A bought pan-tilt camera head has to stand on a robot's deck, at the very edge. The part between them is to be designed. Datum: the pan axis at the deck's top; angles from the inboard direction.

- Head: flat underside 164 mm across. Below it hangs a foot 87.6 mm in diameter and 9.5 mm deep, with radial M4 threads at 60°, 180° and 300°, 4.75 mm below the underside.
- Deck: M4 threads on a 54 mm radius at 0°, 90° and 270°. The deck ends 12 mm beyond the axis at 180°.
- Cables rise 31 mm from the axis through a grommet 25 mm across, which stands 2 mm high.
- Load: a 1.5 kg head, 3 N m of pan torque.
- Outdoors, dry.
- Five a year.

Foot and grommet lie one above the other, so the plinth must be at least 9.5 + 2 = 11.5 mm high. I make it 12 mm. The head's underside then rests on the plinth's top and the foot hangs free inside.

It is a ring, 130 mm outside and 88 mm inside, turned from acetal tube. The load is light, and a tube leaves little to cut away. The bore centres the foot with 0.2 mm around it and just clears the grommet.

Three screws go down into the deck. Their heads sink 6.5 mm, so that the head can sit flat over them, and 5.5 mm of plastic stays under them. Three radial holes of 4.5 mm lead to the foot's threads from outside, so the camera comes off without disturbing the plinth. The two sets are at least 30° apart and don't meet.

CAD program (CadQuery, mm):

```python
"""Camera plinth. z = 0 is its top, where the head rests; the deck's top is z = -12, and +x points inboard."""

import math
import cadquery as cq

PLINTH_D = 130
PLINTH_H = 12
PLINTH_BORE = 88
PLINTH_PCD = 108
PLINTH_ANGLES, HEAD_ANGLES = (0, 90, 270), (60, 180, 300)  # screws into the deck, and into the head's foot
HEAD_FOOT, PLINTH_GRIP = 9.5, 5.5
CLEAR = {2: 2.4, 3: 3.4, 4: 4.5, 5: 5.5, 6: 6.6, 8: 9, 12: 12.5}
SINK = {3: 6, 4: 8, 5: 10, 6: 11, 8: 15}


def polar(r, angle):
    return r * math.cos(math.radians(angle)), r * math.sin(math.radians(angle))


def plinth_screws():
    return [polar(PLINTH_PCD / 2, a) for a in PLINTH_ANGLES]


def head_screws(d):
    """Planes on a cylinder of diameter d, looking outward."""
    return [
        cq.Plane(origin=(*polar(d / 2, a), -HEAD_FOOT / 2), xDir=(0, 0, 1), normal=(*polar(1, a), 0))
        for a in HEAD_ANGLES
    ]


plinth = (
    cq.Workplane("XY")
    .circle(PLINTH_D / 2)
    .circle(PLINTH_BORE / 2)
    .extrude(-PLINTH_H)
    .edges("%CIRCLE")
    .chamfer(1)
    .faces(">Z")
    .workplane(origin=(0, 0, 0))
    .pushPoints(plinth_screws())
    .cboreHole(CLEAR[4], SINK[4], PLINTH_H - PLINTH_GRIP)
)

for plane in head_screws(PLINTH_D):
    plinth = plinth.cut(cq.Workplane(plane).circle(CLEAR[4] / 2).extrude(-23))

result = plinth
```
